Closing the rear of a mobile drawer cabinet is half of this panel's job; the other half is to keep the cabinet from tipping when a loaded drawer is out. The cabinet tips about a line 60 mm behind the drawer faces, and the panel must resist with at least 25 Nm about it. Its rear face lies 499.2 mm behind the drawer faces. It fits between two inner walls 460 mm apart, stands on the flat top of the base and reaches 699 mm up to the underside of the worktop. The side skins cover its outer 14 mm from behind. It is joined permanently to base and walls, and is wiped with disinfectant. One goes into each of 600 cabinets a year.

Weight is wanted here, at the farthest point from the tipping line, so the panel is its own counterweight. In 2.5 mm steel, 460 mm wide and 699 mm high with a 14 mm foot, it weighs 6.4 kg. That gives 63 N x 0.438 m = 28 Nm. A 2 mm sheet would give 22 Nm and fall short.

One plain steel sheet also costs less than a thin panel with ballast bolted on. It is laser cut, folded once and powder coated after welding.

The only fold is a foot at the bottom, 14 mm long and turned forward, which lies on the base for spot welds. The side edges stay flat: the inner walls are set against them, so the panel's cut width sets the distance between the walls.

CAD program (CadQuery, mm):

```python
"""Back. X = 0 is its rear face, 499.2 mm behind the drawer faces, which lie toward -X; Z = 0 is the top of the base."""

import cadquery as cq

WIDTH = 500
LAP = 14
FRONTS = (60, 107, 107, 117, 117, 170)
GAP = 3
WALL = 20
BACK_T = 2.5  # the heavy back is the counterweight of an open drawer
BODY_H = sum(FRONTS) + 7 * GAP
INSIDE = WIDTH - 2 * WALL

# Sheet folded square with an inside radius of BACK_T
result = (
    cq.Workplane("XZ")
    .moveTo(-LAP, 0)
    .lineTo(-2 * BACK_T, 0)
    .tangentArcPoint((0, 2 * BACK_T), relative=False)
    .lineTo(0, BODY_H)
    .lineTo(-BACK_T, BODY_H)
    .lineTo(-BACK_T, 2 * BACK_T)
    .tangentArcPoint((-2 * BACK_T, BACK_T), relative=False)
    .lineTo(-LAP, BACK_T)
    .close()
    .extrude(INSIDE / 2, both=True)
)
```
